A 3500 kg machine stands on four levelling feet. At each corner of its welded base, a piece must take the foot's M30 x 3.5 spindle and pass the load into the steel above.

- Worst case: the machine rocks on two opposite feet, 3500 x 9.81 / 2 = 17.2 kN on one.
- Spindle axis: 25 mm from the inner face of the base's end wall and 55 mm from the base's side face.
- Above the piece stand a 10 mm web, 45 to 55 mm from the axis on the side toward the machine's middle, and a 20 mm cheek, 65 to 85 mm from the axis on the side away from the end wall.
- The spindle ends 37 mm above the underside of this piece, and a tube crosses 55 mm above that underside. A lock nut tightens from below.
- The foot is turned under load to level the machine.
- 800 a year. The base is welded and stress relieved as one.

This piece is a nut that can be welded: a square of S235 plate, 110 x 110 x 25 mm, with one M30 thread through it.

The square reaches from the end wall to the far side of the cheek, and from the base's side face to the far side of the web. So wall, web and cheek surround the thread on three sides. The thread is not central. It sits 25 mm from the end wall, which leaves 10 mm of plate beside it and keeps the load close to the strongest neighbour.

With 25 mm of thickness, about half the thread's cylinder carries shear: π x 26 x 25 / 2 = 1020 mm², so 17.2 kN gives 17 MPa. The spindle still stands 12 mm above the plate, and the tube is another 18 mm higher.

The plate is cut without its hole. The thread is made after welding and stress relief, so that heat can neither distort it nor foul it with spatter.

CAD program (FreeCAD, mm):

```python
"""Sole."""

import FreeCAD as App
import Part
from FreeCAD import Vector

BASE_Y = 725
PLATE = 25
LEG = 110
SOLE = 110
INNER_Y = BASE_Y - PLATE
FOOT_Y = 675
FOOT_THREAD = 30

sole = Part.makeBox(LEG, SOLE, PLATE, Vector(-LEG / 2, INNER_Y - FOOT_Y - SOLE, 0))
sole = sole.cut(Part.makeCylinder(FOOT_THREAD / 2, PLATE))

result = sole
Part.show(result)
```
